On a robot's panel gripper, two suction rails are tied to a central beam by an 8 mm aluminium plate on one face only, and under 0.3 kN on a rail that plate alone gives way by about 0.7 mm. This piece stiffens the joint from the opposite face, 40 mm away. From the tool face (x) and the beam's middle (z), the beam has M8 threads at x = 440 and 560, z = ±32, and the rails at x = 506 and 538, z = ±214; the beam's edges are at z = ±52, and the rails' suction cups pull at z = ±239; a valve block ends at x = 387, and a sensor's cable comes out at (458, 200). It should add little weight; 120 a year are wanted.

A second plate on the open face turns the joint into a closed frame. The rail's moment is then carried mostly as push and pull in two plates 48 mm apart, which keeps the rail from tilting. Nothing ties the plates together between beam and rail, so both still bend, but in a flat S. That gives a quarter of the travel of one plate with a free end, and two plates share the load, so the 0.7 mm falls to about 0.1 mm. 0.3 kN at the cups, 187 mm from the beam's edge, makes 56 Nm, or at most 1.2 kN in each plate, which is very little. So stiffness is the only reason for the piece.

I use 8 mm 6061-T6, laser-cut flat and painted. Eight 9 mm holes take M8 screws, four into the beam and two into each rail.

The outline follows the screws, which stand 120 mm apart on the beam and 32 mm apart on each rail: it is 220 mm wide across the beam, 85 mm at the rails. The slope on the tool side passes 12 mm from the sensor's axis, so its cable comes out freely. The edge at x = 402 leaves 15 mm to the valve block.

The part in build123d (millimetres):

```python
"""Cheek. x runs from the tool face; y lies along the brief's z, from the beam's middle, and z is the plate's thickness."""

from build123d import *

CLEAR = {3: 3.4, 4: 4.5, 5: 5.5, 6: 6.6, 8: 9, 10: 11, 12: 13.5, 16: 17.5, 20: 22, 24: 25}


def spun(profile, plane=Plane.XY):
    """The solid that a closed (radius, height) outline sweeps about the plane's z."""
    points = [p for k, p in enumerate(profile) if p != profile[k - 1]]
    return Solid.revolve(Face(Wire.make_polygon([(r, 0, z) for r, z in points])), 360, Axis.Z).moved(plane.location)


def drill(*patterns):
    """Feature: hole patterns."""
    tools = []
    for h in patterns:
        rim, floor = h.sink[0] / 2 or h.d / 2, -h.sink[1]
        outline = [(0, 0), (rim, 0), (rim, floor), (h.d / 2, floor), (h.d / 2, -h.depth)]
        if h.drilled > h.depth:
            outline += [(h.drill / 2, -h.depth), (h.drill / 2, -h.drilled)]
        tool = spun(outline + [(0, -h.drilled - 0.3 * h.d * h.pointed)])
        tools += [tool.moved(place) for place in h.places]
    add(tools, mode=Mode.SUBTRACT)


def outline(points, radius=0.0):
    """A polygon with rounded corners, as a face; a third number in a point is that corner's own radius."""
    face = Face(Wire.make_polygon([p[:2] for p in points]))
    for p in points:
        if r := p[2] if len(p) > 2 else radius:
            face = face.fillet_2d(r, [face.vertices().sort_by_distance((p[0], p[1], 0))[0]])
    return face if face.normal_at().Z > 0 else -face


def pierced(face, *groups):
    """A flat blank with round holes, given as (diameter, centres)."""
    return face.make_holes([Wire.make_circle(d / 2, Plane((x, y, 0))) for d, centres in groups for x, y in centres])


def make_flat(blank, thickness, *holes):
    """A laser-cut plate, with the holes that are drilled afterwards."""
    with BuildPart() as plate:
        extrude(blank, amount=thickness, dir=(0, 0, 1))
        if holes:
            drill(*holes)
    return plate.part


WEB_T = 8
RAIL_AT = 228
RAIL_SCREW_Z = -14
BEAM_SCREWS = [(x, z) for x in (120, 440, 560) for z in (32, -32)]
RAIL_SCREWS = (506, 538, 735)         # this plate uses the first two
WEB_TOP = RAIL_AT - 2
CHEEK = [(402, -95, 16), (490, -WEB_TOP, 14), (575, -WEB_TOP, 14), (622, -110, 30), (622, 110, 30), (575, WEB_TOP, 14), (490, WEB_TOP, 14), (402, 95, 16)]


def rail_rows(xs):
    return [(x, s * (RAIL_AT + RAIL_SCREW_Z)) for x in xs for s in (1, -1)]


def cheek_blank():
    return pierced(outline(CHEEK), (CLEAR[8], BEAM_SCREWS[2:] + rail_rows(RAIL_SCREWS[:2])))


result = make_flat(cheek_blank(), WEB_T)
```
